- Joins a motor shaft to the friction disc of its holding brake. The disc must slide along it as the brake opens.
- Torque: up to 2.4 N·m, either way, mostly at standstill.
- Datum: the shaft shoulder that the hub rests on, z = 0.
- Shaft: seat 14.015 mm; a retaining ring at z = 7; a 3 × 3 × 6 key with rounded ends, its top 8.2 mm from the axis.
- Disc: a square hole of 20.15 mm with corners of about R2.6, from z = 1.5 to 8.5. It is put on from the ring's side.
- Dry, with lining dust, about 100 °C.
- Yearly need: 30,000.

A square with a keyway is awkward to machine but presses in one stroke, so the hub is sintered steel. Only the bore is turned afterwards, to 14 mm, for a light press of 0.015 mm on the shaft.

The square is 20 mm, which leaves the disc 0.15 mm to slide. That costs about a degree of backlash, but a closer fit could bind with the scatter of sintering.

The keyway reaches 8.4 mm from the axis. Under a flat it would leave 1.6 mm of wall. Turned 45° into a corner, it leaves about 4.7 mm toward that corner and, at the thinnest, 3.1 mm from the corners of its floor to the flats. The short key is the most heavily loaded spot: 2.4 N·m on its straight 3 mm, less chamfers, gives about 120 MPa.

The length of 7 mm fills the space between shoulder and ring. The last 0.8 mm taper to a nose that finds the disc's hole, and a countersink leads the hub onto its seat.

The part in CadQuery (millimetres):

```python
"""Brake hub."""

import cadquery as cq

LEAD_IN = 0.4
HUB_SEAT_D = 14
HUB_W = 20
HUB_CORNER = 2.5
HUB_L = 7
HUB_NOSE = 0.8
HUB_KEY_W = 3
HUB_KEYWAY = 1.4
HUB_KEY_ANGLE = 45


def hub_outline(play=0):
    return (
        cq.Sketch()
        .rect(HUB_W + play, HUB_W + play)
        .vertices()
        .fillet(HUB_CORNER + play / 2)
        .reset()
    )


def hub_keyway():
    return (
        cq.Workplane("XY")
        .box(HUB_SEAT_D / 2 + HUB_KEYWAY, HUB_KEY_W, HUB_L, centered=(False, True, False))
        .edges("|Z")
        .fillet(0.2)
        .rotate((0, 0, 0), (0, 0, 1), HUB_KEY_ANGLE)
    )


def hub_body():
    """The square, with a nose that leads it into the friction disc."""
    body = cq.Workplane("XY").placeSketch(hub_outline()).extrude(HUB_L - HUB_NOSE)
    nose = (
        cq.Workplane("XY", origin=(0, 0, HUB_L - HUB_NOSE))
        .placeSketch(hub_outline(-0.3))
        .extrude(HUB_NOSE, taper=30)
    )
    return body.union(nose)


result = (
    hub_body()
    .faces("<Z")
    .workplane(origin=(0, 0, 0))
    .cskHole(HUB_SEAT_D, HUB_SEAT_D + 2 * LEAD_IN, 90)
    .cut(hub_keyway())
)
```
